A glider's outer oil bladder is clamped by its flange to the flat aft face of the pressure hull, and this part does the clamping. The flange is nitrile rubber, 2 mm thick and 139.4 mm across, and seals best when squeezed by a fifth. The bladder's wall rises inside it at 118 mm diameter and swells outward as oil is pumped in. Eight M4 threads, 10.5 mm deep, lie on a 131 mm circle in the hull's face, evenly spaced with the first at 22.5°. Frame feet stand 72 mm above and below the axis. The oil inside the bladder is at the sea's pressure, so the load is the squeeze alone, about 400 N a screw. It stays in seawater for weeks. At one per glider, we need 40 a year.

Rubber squeezed by feel is squeezed unevenly, so the ring sets the amount itself. Its underside is recessed 1.6 mm, and the outer rim lands on the hull when the 2 mm flange has lost a fifth. The rim stands outside the screws, with only rubber inside them, so tightening further would tip the ring inward and pinch the flange's inner edge. The screws are drawn up evenly, in turn, and no further once the rim has landed all round.

The recess is 140.4 mm across, just over the flange. The ring's outside is 143 mm, which leaves a 1.3 mm rim and 0.5 mm to the frame's feet. The inside is 119 mm, so it clears the bladder's wall by 0.5 mm. A 1 mm chamfer on the inner aft edge keeps a sharp corner off the rubber when the bladder swells.

Over the flange the ring is 5 mm thick, which keeps it stiff between eight screws about 50 mm apart. At 6.6 mm overall, M4x16 screws enter the hull by 9.4 mm. It is turned from 6061-T6 tube, so little metal is wasted, drilled in a jig and anodised against the sea.

The part in build123d (millimetres):

```python
"""Bladder ring. Its rim lands on the hull's aft face, z = 0, when the bladder's flange is squeezed by a fifth."""

import math
from build123d import *

CLEAR = {2: 2.4, 2.5: 2.9, 3: 3.4, 4: 4.5, 5: 5.5, 6: 6.6, 8: 9}  # ISO 273 clearance holes
BLADDER_R = 59
BLADDER_FLANGE_R = 69.7
BLADDER_SCREW_R = 65.5
BLADDER_RING_R = 71.5
BLADDER_RING_T = 6.6
BLADDER_GAP = 1.6
HANG = (Align.CENTER, Align.CENTER, Align.MAX)


def outline(*points, plane=Plane.XZ):
    """A closed sketch through points; (u, v, radius) is reached by an arc, clockwise if the radius is positive."""
    with BuildSketch(plane) as sketch:
        with BuildLine():
            for a, b in zip(points, points[1:] + points[:1]):
                RadiusArc(a[:2], b[:2], b[2]) if len(b) > 2 else Line(a[:2], b)
        make_face()
    return sketch.sketch


def polar(radius, angles):
    return [(radius * math.cos(math.radians(a)), radius * math.sin(math.radians(a))) for a in angles]


def on(height, points):
    return Locations(*[(u, v, height) for u, v in points])


def bore(d, depth, lead_in=0.0):
    Cylinder(d / 2, depth, align=HANG, mode=Mode.SUBTRACT)
    if lead_in:
        Cone(d / 2, d / 2 + lead_in, lead_in, align=HANG, mode=Mode.SUBTRACT)


EIGHT = [22.5 + 45 * k for k in range(8)]

inside, recess = BLADDER_R + 0.5, BLADDER_FLANGE_R + 0.5
with BuildPart() as ring:
    revolve(outline((recess, 0), (BLADDER_RING_R, 0), (BLADDER_RING_R, BLADDER_RING_T), (inside + 1, BLADDER_RING_T), (inside, BLADDER_RING_T - 1), (inside, BLADDER_GAP),
                    (recess, BLADDER_GAP)), Axis.Z)
    with on(BLADDER_RING_T, polar(BLADDER_SCREW_R, EIGHT)):
        bore(CLEAR[4], BLADDER_RING_T)

result = ring.part
```
